- The washable top surface of a drink dispenser. The bowl stands on it and is cooled through it.
- Datum: underside of the plastic deck, z = 0; x from the centre, y from the cabinet's front.
- Deck: 269.6 mm wide, rear at y 350.8. It supports the gutter at z 3 and the rim at z 33.4. A sill in front reaches z 9.5.
- Cold plate, bonded below: x ±99, y 64 to 306, top at z 10.4.
- Bowl: flat floor resting at z 11. Its sides need a trough 251 mm wide, with its rear at y 333.5.
- Drain: 5.5 mm bore at (107, 48). Screws, 2.9 mm, at (±63.5, 342).
- Stirrers: under the table, at (±63.5, 202), two 45 mm ring magnets turn those in the bowl through the skin.
- Full bowl: 190 N, spread over the table.
- Condensation and spilt juice all day; nothing may reach the foam below.
- Quantity: 4,000 a year.

Water must not find a joint above the foam, so table, gutter and rim are one skin. It is stainless 304, 0.6 mm thick: thin enough to pass cold, and backed by the plate and deck, so that it need not carry the bowl alone. 304 is also hardly magnetic, so the stirrers' magnets pull through it; a ferritic grade such as 430 would divert their field.

The blank is laser cut and pressed. The table rises 7.4 mm from the gutter floor on flanks at 40°, with 3.5 mm outer radii, a shallow shape that draws easily. The trough's lower edge has a 14 mm radius, which also wipes clean. At the rim the skin turns down over the deck.

The gutter floor lies at z 3.6. The sill at 9.5 can therefore hold back 5.9 mm of water, while the table stays 1.5 mm above that level. The skin's front edge, behind the sill, and the edge of its drain hole lie under that water. Both are sealed to the deck with silicone, or water would creep beneath the skin to the foam.

A 7 mm hole over the drain and two 4.5 mm holes for the screws are pierced after pressing, so that drawing does not distort them.

CAD program (FreeCAD, mm):

```python
"""Deck trim. One closed skin over the evaporator, with a gutter round its table."""

from math import radians, tan

import FreeCAD as App
import Part
from FreeCAD import Vector

HALF, DEPTH = 133, 349
DECK_Z = 361
BOWL_Z = 372
POST_X = 112
CLEAR = 4.5
DECK_WALL = 3
OVERHANG = 1.8
BAND = 11
RIM = 34
DECK_X, DECK_REAR, DECK_FRONT, DECK_R = HALF + OVERHANG, DEPTH + OVERHANG, 12, 5
TROUGH_X, TROUGH_REAR, TROUGH_R, TRIM = 125.5, 333.5, 14, 0.6
TRIM_X, TRIM_FRONT = DECK_X - 0.1, 2.2
BASIN_X = 97
BASIN_Y = (66, 304)
BASIN_R = 14
TABLE_TOP = BOWL_Z - DECK_Z
TABLE_FOOT, TABLE_SLOPE = 12.5, 40  # the trim rises over the basin to a cold table for the bowl
RETAINER_Y = 342
DRAIN = (107, 48)
DRAIN_D = 5.5
STIR_X = 63.5
SIDES = (-1, 1)
RETAINER_SCREWS = [(s * STIR_X, RETAINER_Y) for s in SIDES]


def outline(x, y, z, radius):
    """The wire of a rounded rectangle at height z; x is a half width."""
    cx, front, rear = x - radius, y[0] + radius, y[1] - radius
    centres = [(cx, rear), (-cx, rear), (-cx, front), (cx, front)]
    arcs = [
        Part.makeCircle(radius, Vector(px, py, z), Vector(0, 0, 1), 90 * i, 90 * (i + 1))
        for i, (px, py) in enumerate(centres)
    ]
    edges = []
    for i, arc in enumerate(arcs):
        following = arcs[(i + 1) % 4]
        edges += [arc, Part.makeLine(arc.Vertexes[-1].Point, following.Vertexes[0].Point)]
    return Part.Wire(edges)


def block(x, y, z, radius=0, draft=0, grow=0):
    """A rounded rectangle at z[0] that narrows by draft toward z[1]; x is a half width."""
    height = z[1] - z[0]
    if not radius:
        return Part.makeBox(
            2 * (x + grow), y[1] - y[0] + 2 * grow, height, Vector(-x - grow, y[0] - grow, z[0])
        )
    foot = outline(x + grow, (y[0] - grow, y[1] + grow), z[0], radius + grow)
    if not draft:
        return Part.Face(foot).extrude(Vector(0, 0, height))
    grow -= height * tan(radians(draft))
    top = outline(x + grow, (y[0] - grow, y[1] + grow), z[1], radius + grow)
    return Part.makeLoft([foot, top], True, True)


def posts(places, d, z):
    """Round bosses or holes, d across, from z[0] to z[1]."""
    return [Part.makeCylinder(d / 2, z[1] - z[0], Vector(x, y, z[0])) for x, y in places]


def edges_at(shape, z):
    """The edges that lie at height z."""
    return [e for e in shape.Edges if all(abs(v.Z - z) < 1e-5 for v in e.Vertexes)]


def trim_form(inset):
    """The solid under the trim's outer face, or, inset by its thickness, under its inner face."""
    floor, top = DECK_WALL + TRIM - inset, TABLE_TOP - inset
    trough = block(TROUGH_X, (-80, TROUGH_REAR), (floor, RIM + 1), 25, 0, inset)
    trough = trough.makeFillet(TROUGH_R + inset, edges_at(trough, floor))

    table_grow = TABLE_FOOT - inset * tan(radians(TABLE_SLOPE / 2))
    table = block(BASIN_X, BASIN_Y, (floor, top), BASIN_R, 90 - TABLE_SLOPE, table_grow)
    table = table.makeFillet(3.5 - inset, edges_at(table, top))

    form = block(TRIM_X, (-30, DECK_REAR - 0.1), (-20, RIM - inset), DECK_R, 0, -inset)
    form = form.cut(trough).cut(block(DECK_X + 5, (-40, -15), (-30, RIM + 5))).removeSplitter()
    lip = [e for e in edges_at(form, RIM - inset) if e.CenterOfMass.y > 0]
    form = form.makeFillet(4 * TRIM - inset, lip).fuse(table).removeSplitter()

    foot = [
        e
        for face in form.Faces
        for wire in face.Wires
        if not wire.isSame(face.OuterWire)
        for e in wire.Edges
    ]
    return form.makeFillet(3.5 + inset, foot)


bounds = (
    block(DECK_X, (TRIM_FRONT + 0.6, DECK_REAR), (BAND, RIM))
    .fuse(block(TROUGH_X + 2, (TRIM_FRONT + 0.6, TROUGH_REAR + 2), (0, BAND)))
    .cut(block(POST_X + 1, (-20, DECK_FRONT + 4.2), (0, BAND), 0.5))
    .removeSplitter()
)

result = (
    trim_form(0)
    .cut(trim_form(TRIM))
    .common(bounds)
    .cut(posts([DRAIN], DRAIN_D + 1.5, (0, BAND)))
    .cut(posts(RETAINER_SCREWS, CLEAR, (BAND, RIM)))
    .removeSplitter()
)
Part.show(result)
```
